Locking pliers need a frame that is also the fixed handle, held in the palm; 200,000 a year. Positions are (x, z) in mm from the jaw pivot, z toward the tips, x toward the palm. A 6.9 mm thick moving jaw turns at the origin on a rivet with a 7.3 mm shank and 6.5 mm tail, loaded with 11.8 kN. The fixed jaw has a 7.4 mm web, and its 14 mm wide block bears on edges through (-1, 66), (10.5, 32.5) and (-17.5, 19). A screw on the line x = 5 runs in a seamless bush, 11.4 mm across with a 12.7 mm conical head, from z = -137 to -150, and pushes it rearward with 6.3 kN. The 5 mm thick foot of a link enters from the front, travels from z = -91 to -128 and presses 3.4 kN toward the palm, 9 mm behind the screw's axis. A spring loop hooks on near (12, -72) and pulls 26 N. Expect damp and knocks.

The frame has to be a fork at the front and a tube at the rear. One 2 mm sheet of 16MnCr5 does both: pressed to a U, then wrapped at the back into a barrel 22 mm high and 17 mm wide.

- The front walls stand 7.5 mm apart, which leaves the moving jaw 0.6 mm of play and the fixed jaw's web 0.05 mm a side for brazing.
- They flare to the barrel's width over 50 mm, since a short flare would load the free edges more.
- The barrel's back has a 6 mm wide inner flat, so the 5 mm foot bears across its full thickness. A 5.6 mm slot lets the link in.
- The rear narrows through a cone to a sleeve with an 11.5 mm bore. The cone takes the bush's thrust.
- A 3 mm wide tab, lanced from the back, holds the spring.

The rivet's holes are 7.4 and 6.5 mm, made in line after brazing. The frame is then case-hardened and nickel plated.

The part in CadQuery (millimetres):

```python
"""Fixed handle."""

from math import cos, radians, sin, tan
import cadquery as cq

ORIGIN = cq.Vector(0, 0, 0)
A = ORIGIN
T = cq.Vector(5, 0, -95.5)  # centre of the screw's ball end
PIVOT_D = 7.5
PIVOT_PLAY = 0.2
PIVOT_TAIL_D = 6.5
RIVET_PLAY = 0.1  # of a rivet in either wall before it is set, with room for the nickel on both
SHEET = 2
LINK_T = 5
HEAD_W = 11.5
BARREL_W = 17
FIXED_R, FIXED_MOUTH = 5.5, -20
BARREL_H, LIP_R, NECK_R, CONE_D = 22, 8, 7, 16.8
SLEEVE_D = 15.5
CURL_Z, BARREL_Z, NECK_Z, CONE_Z, SLEEVE_Z, END_Z = -74, -81, -131.5, -137, -138.5, -150
BACK_X = T.x + BARREL_H / 2
FIXED_BACK = [(FIXED_MOUTH, 65, 0), (13.5, 61, 31), (32, 33, 41), (BACK_X, -51.5, 230)]
FIXED_PLAN = [(HEAD_W / 2, 70, 0), (HEAD_W / 2, -14, 100), (BARREL_W / 2, -64, 200)]  # a long flare spares the free edges
JAW_SEAT = [(-1, 66, 0), (10.5, 32.5, 3), (-17.5, 19, 16)]  # the notch of the wings; the fixed jaw's block is milled to bear on both its edges
FIXED_EDGE = [*JAW_SEAT, (-5, -38.5, 130), (-5, CURL_Z, 0)]
SLOT_W, SLOT_END = LINK_T + 0.6, -126
TAB_Z, TAB_W, TAB_L, TAB_ANGLE, TAB_R = -67, 3, 9, 50, 1.5  # lanced tab for the spring


def outline(corners, workplane, inset=0):
    """Draws a closed polyline of (x, y, corner radius) on the workplane."""
    points = [cq.Vector(x, y, 0) for x, y, _ in corners]
    arcs = []
    for i, (_, _, r) in enumerate(corners):
        p = points[i]
        u = (points[i - 1] - p).normalized()
        v = (points[(i + 1) % len(points)] - p).normalized()
        half = u.getAngle(v) / 2
        reach = r / tan(half)
        middle = p + (u + v).normalized() * (r / sin(half) - r)
        arcs.append((r, p + u * reach, middle, p + v * reach))
    last = arcs[-1][3]
    sketch = workplane.moveTo(last.x, last.y)
    for r, start, middle, end in arcs:
        sketch = sketch.lineTo(start.x, start.y)
        if r:
            sketch = sketch.threePointArc((middle.x, middle.y), (end.x, end.y))
    sketch = sketch.close()
    return sketch.offset2D(-inset, "intersection") if inset else sketch


def slab(corners, reach, plane="XZ", inset=0):
    """An outline extruded by reach to either side of its plane."""
    return outline(corners, cq.Workplane(plane).workplane(offset=-reach), inset).extrude(2 * reach)


def mirrored(half):
    return [*half, *((-y, z, r) for y, z, r in half[::-1])]


def bore(body, at, d):
    """Cuts a hole right across the tool."""
    return body.cut(cq.Workplane("XZ", origin=at).workplane(offset=-20).circle(d / 2).extrude(40))


def rivet_holes(body, at, d, tail_d):
    """A rivet's shank slips through the near wall, and its set tail fills the far one; d is the hole that runs on it."""
    shank = cq.Workplane("XZ", origin=at).circle((d - PIVOT_PLAY + RIVET_PLAY) / 2).extrude(20)
    return bore(body, at, tail_d).cut(shank)


def trough(back, plan, radius, mouth, inset=0):
    """The solid that a pressed channel wraps; mouth is the x of its open side."""
    ends = [(mouth, z, 0) for x, z, _ in (back[-1], back[0]) if x != mouth]
    return (
        slab(back + ends, 20, inset=inset)
        .intersect(slab(mirrored(plan), 60, "YZ", inset))
        .edges()
        .filter(lambda e: abs(e.startPoint().z - e.endPoint().z) > 0.01 and abs(e.Center().x - mouth) > inset + 0.01)
        .fillet(radius - inset)
    )


def barrel(inset):
    """The wrapped rear of the fixed handle: curl, grip with a flat back, neck, cone and sleeve."""
    back, side = BACK_X - inset, BARREL_W / 2 - inset
    sections = []
    for z, high, lip in (CURL_Z, BARREL_H + 5, FIXED_R), (BARREL_Z, BARREL_H, LIP_R), (NECK_Z, BARREL_H, LIP_R):
        half = [(-side, back, FIXED_R - inset), (-side, BACK_X - high + inset, lip - inset)]
        plane = cq.Plane((0, 0, z), (0, -1, 0), (0, 0, 1))
        sections.append(outline(mirrored(half), cq.Workplane(plane)).val())
    for z, d in (CONE_Z, CONE_D), (SLEEVE_Z, SLEEVE_D), (END_Z, SLEEVE_D):
        sections.append(cq.Workplane("XY", origin=(T.x, 0, z)).circle(d / 2 - inset).val())
    body = cq.Workplane(obj=cq.Solid.makeLoft(sections, True)).clean()
    for z, r in (NECK_Z, NECK_R - inset), (SLEEVE_Z, SHEET + inset):
        body = (
            body.edges()
            .filter(lambda e: abs(e.startPoint().z - z) + abs(e.endPoint().z - z) < 0.01)
            .fillet(r)
        )
    return body


def spring_tab():
    s, c = sin(radians(TAB_ANGLE)), cos(radians(TAB_ANGLE))
    x, z, root = BACK_X - TAB_L * s, TAB_Z - TAB_L * c, TAB_Z + 2 * SHEET
    return [(BACK_X, root, 0), (BACK_X, TAB_Z, TAB_R + SHEET), (x, z, 0), (x - SHEET * c, z + SHEET * s, 0),
            (BACK_X - SHEET, TAB_Z + SHEET * (1 - c) / s, TAB_R), (BACK_X - SHEET, root, 0)]


def handle_solids(inset):
    """The trough and the barrel, each drawn in from the outside by inset."""
    back = [*FIXED_BACK, (BACK_X, CURL_Z - inset, 0)]
    plan = [*FIXED_PLAN, (BARREL_W / 2, BARREL_Z, 0)]
    return trough(back, plan, FIXED_R, FIXED_MOUTH, inset), barrel(inset)


outer_trough, outer_barrel = handle_solids(0)
inner_trough, inner_barrel = handle_solids(SHEET)
part = outer_trough.union(outer_barrel).cut(inner_trough).cut(inner_barrel)
part = part.cut(slab([*FIXED_EDGE, (-7, BARREL_Z - 5, 0), (-30, BARREL_Z, 0), (-30, 66, 0)], 20))
part = part.cut(
    cq.Workplane("YZ")
    .center(0, CURL_Z)
    .slot2D(2 * (CURL_Z - SLOT_END), SLOT_W, 90)
    .extrude(FIXED_MOUTH)
)
part = part.cut(
    cq.Workplane("XY", origin=(BACK_X, 0, TAB_Z - TAB_L))
    .box(3 * SHEET, TAB_W, TAB_L + TAB_R, centered=(True, True, False))
)
part = part.union(slab(spring_tab(), TAB_W / 2))
part = rivet_holes(part, A, PIVOT_D, PIVOT_TAIL_D)

result = part
```
